A vacuum chamber's sliding door is pushed shut by hand and must then stay on its O-ring until the pump draws it tight. Measured forward from the chamber's sealing face and up from the deck below it, the door's cover has its flat underside at z 10 and a sharp front lower edge, which stands at x 32.8 while the ring is still unsqueezed and at x 32 once the vacuum has closed the joint; the deck offers two M3 threads at x 4, y ±4. Each of the 30 machines a year needs one device that holds this edge, lets the door pass either way for less than 30 N, and works beside a chamber at 150 °C.

A door that must snap in and pull out again needs only a leaf spring for the cover to ride over. It is cut by laser from hard 301 strip, 16 × 0.5 mm. The bends have an inside radius of 2 mm, four times the thickness, so that the hard strip doesn't crack.

The leaf rises to a crest at x 34.3, z 11.9, which is 1.9 mm above the cover's underside. The edge at x 32.8 is already 1.5 mm behind that crest, so the leaf's slope there holds the door before any vacuum does.

To press the crest down takes 3 × 190,000 MPa × 0.167 mm⁴ × 1.9 / 25³ = about 12 N. The foot's bend then sees 12 × 25 / 0.67 = about 450 MPa, which hard strip bears.

The lead-in slopes at 30°. Its tip lies 2.5 mm under the cover, which therefore can't butt against it.

The model, in CadQuery:

```python
"""Door catch. The door's cover rides over this leaf, which then keeps the door on its seal until the vacuum clamps it.

The origin lies on the deck, midway between the two threads: 4 in front of the chamber's sealing face.
"""

import math
import cadquery as cq

CLEAR = {3: 3.4, 4: 4.5, 5: 5.5, 6: 6.6}
CATCH_FOOT = 10
CATCH_W = 16
CATCH_T = 0.5
CATCH_R = 2
CATCH_LEGS = (15, 17), (30, 8), (-75, 8)  # bend and length of the leaf, of the slope that holds the door, and of the lead-in
CATCH_HOLES = [(0, -4), (0, 4)]


def chord(radius, angle, heading):
    """The step from start to end of an arc that sets off at heading and turns by angle."""
    length = 2 * radius * math.sin(math.radians(abs(angle)) / 2)
    direction = math.radians(heading + angle / 2)
    return length * math.cos(direction), length * math.sin(direction)


# Underside, from the foot out to the tip
profile = cq.Workplane("XZ").moveTo(-CATCH_FOOT / 2, 0).lineTo(CATCH_FOOT / 2, 0)
heading = 0
for angle, flat in CATCH_LEGS:
    radius = CATCH_R + CATCH_T if angle > 0 else CATCH_R
    profile = profile.tangentArcPoint(chord(radius, angle, heading))
    heading += angle
    profile = profile.polarLine(flat, heading)

# Across the tip, and back along the top
profile = profile.polarLine(CATCH_T, heading + 90)
for angle, flat in reversed(CATCH_LEGS):
    radius = CATCH_R if angle > 0 else CATCH_R + CATCH_T
    profile = profile.polarLine(flat, heading + 180)
    profile = profile.tangentArcPoint(chord(radius, -angle, heading + 180))
    heading -= angle

part = profile.lineTo(-CATCH_FOOT / 2, CATCH_T).close().extrude(CATCH_W / 2, both=True)

holes = cq.Workplane("XY").pushPoints(CATCH_HOLES).circle(CLEAR[3] / 2).extrude(CATCH_T)

result = part.cut(holes)
```
